We need the leg between a drone's hub and its skid. It leans outward by 24 degrees. Measured along its axis, the hub plate is 182 mm from the skid's axis.

At the top it enters a socket with a 16.1 mm bore, whose mouth is 26 mm below the plate and whose shoulder is 4.5 mm below it. An M3 screw crosses the socket fore and aft, 16 mm below the plate. At the bottom it enters a 16.15 mm clamp, with a floor 6.5 mm above the skid's axis. A key runs sideways across that floor, 9.85 wide and 6.5 high, with its top edges rounded to 3 mm, and sets the skid's direction.

The worst landing is 44 N upward on the skid, 116 mm fore or aft of the leg. Make it light: each drone has two, and we build 1,000 drones a year.

Between the two shoulders there are 182 - 4.5 - 6.5 = 171 mm, which is the length. The bores ask for a 16 mm outside, so wall and material are what remain to choose.

The landing bends the leg at the socket's mouth with 2.8 N m from the splay and 4.7 N m from the skid's overhang, 5.4 together. A 1 mm wall gives a section modulus of 166 mm³ and 33 MPa, which is low for roll-wrapped carbon. Its plies run along and around, so it also stands the pinch of the clamp.

The tube is sawn from stock and its ends are chamfered by 0.3. A notch 10 wide and 7 deep is milled across the foot: 0.15 mm wider than the key, and 0.5 deeper so that the tube rests on the floor. The 3.1 mm cross hole, 11.5 mm from the head, is drilled in a jig that locates on the notch, so screw and skid line up.

The model, in OpenSCAD:

```openscad
// Leg tube, with its foot at z = 0; CROSS_Z counts from the hub plate. The notch at its foot runs along x, and the hole at its head along y.

$fn = 96;

LEG_D = 16;  // wrapped tube 16 x 14
LEG_L = 171;
TUBE_WALL = 1;
TUBE_EDGE = 0.3;
SOCKET_SEAT = 4.5;  // the leg stops on a shoulder this far below the plate
CROSS_Z = -16;  // a screw through barrel and leg locks the leg against twist and pull, and squeezes out its play
CROSS_HOLE = 3.1;
NOTCH_W = 10;
NOTCH_DEPTH = 7;
NOTCH_RADIUS = 3;

module tube(diameter, length) {
    r = diameter / 2;
    rotate_extrude()
        polygon([
            [r - TUBE_WALL, 0],
            [r - TUBE_EDGE, 0],
            [r, TUBE_EDGE],
            [r, length - TUBE_EDGE],
            [r - TUBE_EDGE, length],
            [r - TUBE_WALL, length]
        ]);
}

LEG_HOLE_Z = LEG_L + SOCKET_SEAT + CROSS_Z;

module leg() {
    difference() {
        tube(LEG_D, LEG_L);
        rotate([90, 0, 90])
            linear_extrude(2 * LEG_D, center = true)
                offset(r = NOTCH_RADIUS)
                    square([NOTCH_W - 2 * NOTCH_RADIUS, 2 * (NOTCH_DEPTH - NOTCH_RADIUS)], center = true);
        translate([0, 0, LEG_HOLE_Z])
            rotate([90, 0, 0])
                cylinder(d = CROSS_HOLE, h = 2 * LEG_D, center = true);
    }
}

leg();
```
